Engine vibration wears out a servo that is screwed hard to a model's frame. Two of these soft mounts go with each servo, 600,000 a year.

What it meets:
- a plastic tab 1.8 mm thick, with a 4.0 mm hole that opens to the tab's tip through a slot 2.0 mm wide
- the servo's end wall, 2.7 mm from the hole's axis, which the mount may press against
- a metal sleeve through the middle, 2.8 mm across and 3.6 long overall, with a 4.2 mm flange 0.2 thick at the frame's side; it sets how far the screw can squeeze the mount
- the screw's washer head, 5.2 mm across, on top, and the frame below

The user fits it by hand through the slot, and it must stay in place before the screw is in. No metal or frame may touch the tab. Expect fuel and oil.

Rubber has to lie above, below and inside the tab's hole, which makes the part a ring with a groove. Nitrile stands fuel and oil. It is compression moulded, with a split plate that forms the groove and draws aside.

The groove is 1.7 mm wide for a 1.8 mm tab, and its neck is 4.2 mm for a 4.0 mm hole. Both are slightly tight, so the mount stays put once it has been squeezed through the slot.

Flanges of 1.05 mm keep the tab off the frame and the washer. The height is 3.8 mm against a 3.6 mm sleeve: the screw preloads the rubber by 0.2 mm, and by 0.4 over the sleeve's flange, and then stops on metal.

At 6.6 mm across, the flanges reach beyond the washer all round. They flatten 0.6 mm against the end wall, which the rubber allows. The 2.7 mm bore grips the sleeve.

The part in build123d (millimetres):

```python
"""Grommet."""

from build123d import *

TAB_T = 1.8
MOUNT_D = 4.0
GROMMET_D, GROMMET_H, GROMMET_BORE, GROMMET_EDGE_R = 6.6, 3.8, 2.7, 0.45

with BuildPart() as grommet:
    with BuildSketch(Plane.XZ) as section:
        with Locations((GROMMET_BORE / 2, GROMMET_H / 2)):
            Rectangle((GROMMET_D - GROMMET_BORE) / 2, GROMMET_H, align=(Align.MIN, Align.CENTER))
        with Locations((MOUNT_D / 2 + 0.1, GROMMET_H / 2)):
            Rectangle(GROMMET_D, TAB_T - 0.1, align=(Align.MIN, Align.CENTER), mode=Mode.SUBTRACT)
        fillet(section.vertices().group_by(Axis.X)[-1], GROMMET_EDGE_R)
    revolve(axis=Axis.Z)

result = grommet.part
```
